A drone's wing slides sideways onto its joiners, and this part must snap over the body's root rib by itself, keep the wing from sliding off, and let go under a finger with less than 10 N. It is carried on top of the wing by two 2.2 mm tapping screws 9 mm apart; from their line the rib's top, level with the part's seat, begins 9 mm inboard and ends 29 mm inboard, and behind it lies a pocket 20 mm wide, 7 mm long and 4 mm deep, open above. If the aircraft is tipped on its side the wing and its boom pull with about 12 N; it lives outdoors in damp and cold, and with one on each wing 400 are needed a year.

The latch must be spring and hook in one, so I use sintered PA12, which stands repeated bending.

It is a flat tongue 17 mm wide and 2.2 mm thick. Its hook drops 2 mm behind the rib with 0.5 mm of play. Lifting the hook by those 2 mm bends about 30 mm of tongue: 3 × 1,700 × 15.1 × 2 / 30³ = 5.7 N, well below 10 N. The strain is 1.5 × 2.2 × 2 / 30² = 0.7%, small enough to repeat.

The hook's holding face is square to the pull, so the wing's 12 N doesn't lift it. Its inboard face slopes, so it rides up over the rib when the wing is pushed home. The end turns up to 4.5 mm above the seat as a lip for the finger and still stays inside the pocket.

The shape is the same from either edge, so one part fits both wings.

CAD program (CadQuery, mm):

```python
"""Wing latch. A spring hook: it rides over the root rib and drops behind it; 5 N under the lip frees the wing."""

import cadquery as cq

ROOT_RIB = (91, 111)
LATCH_Y = 90
LATCH_W = 17
LATCH_T = 2.2
LATCH_SCREW_X = 120
LATCH_SCREWS = [(LATCH_SCREW_X, LATCH_Y + k * 4.5) for k in (1, -1)]

catch = ROOT_RIB[0] - LATCH_SCREW_X - 0.5
latch = (
    cq.Workplane("XZ")
    .polyline([(4, 0), (4, LATCH_T), (catch, LATCH_T), (catch - 4.5, 4.5), (catch - 5.5, 3.2), (catch - 4.5, 1),
               (catch - 1, -2), (catch, -2), (catch, 0)])
    .close()
    .extrude(LATCH_W / 2, both=True)
)
screw_holes = (
    cq.Workplane("XY")
    .pushPoints([(0, y - LATCH_Y) for _, y in LATCH_SCREWS])
    .circle(2.5 / 2)
    .extrude(LATCH_T)
)

result = latch.cut(screw_holes)
```
